Between wafer transfers, a vacuum wand rests in this part, which stands on a heavy, flat plate. Datum: the middle of its sole, y toward the hose, z up.

- Wand: 19.5 mm body with a ball-shaped back, 12.5 mm handle behind it. Parked, the ball's centre is at (0, 0.2, 90.1) and the axis falls 30 degrees toward +y.
- Under the body, from 15 mm ahead of that centre, is a button 8 mm wide and 3 mm high.
- One gloved hand parks the wand, often without looking.
- Loads: 2 N down, 100 mm behind the ball's centre, and 2 N level at z = 101, any direction.
- Two flanged M4 inserts at (-10, -10) and (10, 10), flush with the sole: 5.6 mm holes, 8 mm long, flange 7.9 x 0.8 mm. Screws reach 8.3 mm up.
- Isopropanol, water, drops of dilute acid.
- Height at most 120 mm.
- 300 a year; no budget for a mould.

The load sits behind the body and tries to lever it upwards, so the cradle is a keyhole. A 13 mm slot, open to the top, takes the handle; a 20 mm bore with a ball seat takes the body. The lips between them overlap the body by 3.25 mm a side. Behind the seat, a saddle 6.5 mm below the axis carries the handle.

For a hand that isn't looking, the mouth flares over 4 mm and has ramped ledges at its lower corners. The slot's floor starts low at the mouth, which clears the button, and falls to the open back, so it drains.

Polypropylene bears the wipes and the acid. Without a mould, it is milled from plate: one outline through the 38 mm width, with 13 mm sweeps and 2 mm edges that wipe clean. The 17 mm column sees (2×71 + 2×87)/(38×17²/6) = 0.2 MPa.

The insert holes are 10 mm deep, so the screws don't bottom.

The part in CadQuery (millimetres):

```python
"""Pedestal."""

from math import cos, radians, sin, sqrt, tan
import cadquery as cq

WIDTH = 38
FOOT_L, FOOT_H = 41, 17
COLUMN_T = 17
SWEEP_R = 13  # blends the column into foot and head
EDGE_R = 2
NOSE_Y, NOSE_Z = -26.5, 80  # lower front edge of the head
SLOPE = 20  # of the head
HEAD_H, TOP_L, FACET = 31, 26, 5
HEEL_Z, HEEL_H = 66, 9  # upright face at the back of the head
SOCKET_UP, SOCKET_SLOPE = 22.5, 30  # the wand's axis, steep enough for its weight to keep it seated
SOCKET_R, SEAT_DEPTH = 10, 22  # parallel bore and ball seat for a wand's 19.5 mm body
SLOT_W, SLOT_FLOOR, SLOT_SLOPE = 13, 6.5, 15  # the floor rises toward the wand's axis
SADDLE_R = 5  # blends the floor into a saddle, parallel to the bore, that carries the 12.5 mm handle
LEAD_IN, FLARE_DEPTH = 20, 4  # the flare and the entry's ledges close on the wand's axis at this angle
ENTRY_W, ENTRY_H, ENTRY_FLOOR, ENTRY_DEPTH = 20, 9, 12, 11.5  # the ledges run out into the bore without a step
CORNER_R = 2  # in slot and entry
LIP_R = 1  # edges that the wand rubs
SCREW_OFFSET = 10  # on a diagonal of the sole, against rocking either way
INSERT_D = 5.6
INSERT_HOLE_DEPTH = 10
FLANGE_T = 0.8
RECESS_D = 8
SCREWS = [(side * SCREW_OFFSET, side * SCREW_OFFSET) for side in (-1, 1)]
MOUTH = cq.Plane((0, NOSE_Y, NOSE_Z), (1, 0, 0), (0, -cos(radians(SLOPE)), sin(radians(SLOPE))))


def on_head(depth, up):
    """(y, z) of a point of the slanted head."""
    point = MOUTH.toWorldCoords((0, up, -depth))
    return point.y, point.z


def falling(up, slope):
    """The plane across a cut that enters the front face at this height and falls at this slope."""
    return cq.Plane((0, *on_head(0, up)), (1, 0, 0), (0, -cos(radians(slope)), sin(radians(slope))))


SOCKET = falling(SOCKET_UP, SOCKET_SLOPE)
SECTION = cq.Plane(SOCKET.origin, SOCKET.yDir, (-1, 0, 0))  # x is the radius, y the depth in the socket
SLOT = falling(SLOT_FLOOR, SLOT_SLOPE)
ENTRY = falling(ENTRY_FLOOR, SOCKET_SLOPE - LEAD_IN)
FLOOR_L = (-SOCKET.toLocalCoords(SLOT.origin).y - SLOT_W / 2) / sin(radians(SOCKET_SLOPE - SLOT_SLOPE))
SADDLE = cq.Plane(SLOT.toWorldCoords((0, 0, -FLOOR_L)), (1, 0, 0), SOCKET.zDir)


def lies_on(edge, body):
    """Whether an edge runs along the outside of a body."""
    middle = cq.Vertex.makeVertex(*edge.positionAt(0.5).toTuple())
    return middle.distance(body.val().Shells()[0]) < 0.01


def side_outline():
    """Foot, waisted column and head, from the side."""
    toe, waist, fall = FOOT_L / 2, COLUMN_T / 2, tan(radians(SLOPE))
    sweep_top = FOOT_H + sqrt(SWEEP_R**2 - (SWEEP_R - toe + waist) ** 2)
    throat_z = NOSE_Z + (NOSE_Y + waist) * fall
    nape_z = HEEL_Z - (toe - waist) * fall
    # The sweeps at throat and nape start this far from the corner
    reach = SWEEP_R * tan(radians((90 - SLOPE) / 2))
    out, rise = reach * cos(radians(SLOPE)), reach * sin(radians(SLOPE))
    return (
        cq.Workplane("YZ", origin=(-WIDTH / 2, 0, 0))
        .moveTo(-toe, FOOT_H)
        .lineTo(-toe, 0)
        .lineTo(toe, 0)
        .lineTo(toe, FOOT_H)
        .radiusArc((waist, sweep_top), SWEEP_R)
        .lineTo(waist, nape_z - reach)
        .radiusArc((waist + out, nape_z + rise), SWEEP_R)
        .lineTo(toe, HEEL_Z)
        .lineTo(toe, HEEL_Z + HEEL_H)
        .lineTo(*on_head(TOP_L, HEAD_H))
        .lineTo(*on_head(FACET, HEAD_H))
        .lineTo(*on_head(0, HEAD_H - FACET))
        .lineTo(*on_head(0, 0))
        .lineTo(-waist - out, throat_z + rise)
        .radiusArc((-waist, throat_z - reach), SWEEP_R)
        .lineTo(-waist, sweep_top)
        .radiusArc((-toe, FOOT_H), SWEEP_R)
        .close()
    )


def slot_room():
    """Room for the handle; it is narrower than the socket, which leaves two lips over the wand's body."""
    points = (SLOT.toWorldCoords((0, 0, SLOT_W)), SADDLE.origin, SADDLE.toWorldCoords((0, 0, -FOOT_L)))
    floor = [(point.y, point.z) for point in points]
    top = NOSE_Z + 2 * HEAD_H
    return (
        cq.Workplane("YZ", origin=(-SLOT_W / 2, 0, 0))
        .polyline([*floor, (floor[-1][0], top), (floor[0][0], top)])
        .close()
        .extrude(SLOT_W)
        .edges("|X")
        .fillet(SADDLE_R)
        .faces("|X")
        .edges()
        .fillet(CORNER_R)
    )


def mouth_room():
    """What leads the wand in: the flare and the squared entry with its ledges, rounded into the front face and the facet."""
    brow = HEAD_H - FACET
    entry = (
        cq.Workplane(ENTRY)
        .box(ENTRY_W, ENTRY_H, 2 * ENTRY_DEPTH, centered=(True, False, True))
        .edges()
        .fillet(CORNER_R)
    )
    block = (
        cq.Workplane("YZ", origin=(-WIDTH / 2, 0, 0))
        .polyline([on_head(0, 0), on_head(FOOT_L, 0), on_head(FOOT_L, brow + FOOT_L), on_head(0, brow)])
        .close()
        .extrude(WIDTH)
        .edges(cq.selectors.NearestToPointSelector((0, *on_head(0, brow))))
        .fillet(EDGE_R)
    )
    spread = FLARE_DEPTH * tan(radians(LEAD_IN))
    flare = (
        cq.Workplane(SECTION)
        .moveTo(0, -FLARE_DEPTH)
        .lineTo(SOCKET_R + 2 * spread, -FLARE_DEPTH)
        .lineTo(SOCKET_R - spread, 2 * FLARE_DEPTH)
        .lineTo(0, 2 * FLARE_DEPTH)
        .close()
        .revolve(360, (0, 0), (0, 1))
    )
    groove = (
        cq.Workplane(SLOT)
        .box(SLOT_W, SLOT_W, 2 * SEAT_DEPTH, centered=(True, False, True))
        .edges(cq.selectors.ParallelDirSelector(SLOT.zDir))
        .fillet(CORNER_R)
    )
    head = block.cut(flare).cut(entry).cut(groove)
    rim = head.edges().filter(
        lambda e: lies_on(e, block) and any(lies_on(e, tool) for tool in (flare, entry, groove))
    )
    ledges = head.edges(cq.selectors.ParallelDirSelector(ENTRY.zDir)).filter(
        lambda e: abs(e.Center().x) < SLOT_W / 2 + 0.01
    )
    return block.cut(rim.add(ledges).fillet(LIP_R))


blank = side_outline().extrude(WIDTH).edges("not <Z").fillet(EDGE_R)
bore = (
    cq.Workplane(SECTION)
    .moveTo(0, -FLARE_DEPTH)
    .lineTo(SOCKET_R, -FLARE_DEPTH)
    .lineTo(SOCKET_R, SEAT_DEPTH)
    .radiusArc((0, SEAT_DEPTH + SOCKET_R), -SOCKET_R)
    .close()
    .revolve(360, (0, 0), (0, 1))
)
slot = slot_room()

# Round the edges where outside, bore and slot meet
pedestal = (
    blank.cut(bore)
    .cut(slot)
    .edges()
    .filter(lambda e: sum(lies_on(e, body) for body in (blank, bore, slot)) > 1)
    .fillet(LIP_R)
    .cut(mouth_room())
)

# Holes for the inserts
result = (
    pedestal.copyWorkplane(cq.Workplane("YX"))
    .pushPoints(SCREWS)
    .cboreHole(INSERT_D, RECESS_D, FLANGE_T, INSERT_HOLE_DEPTH)
)
```
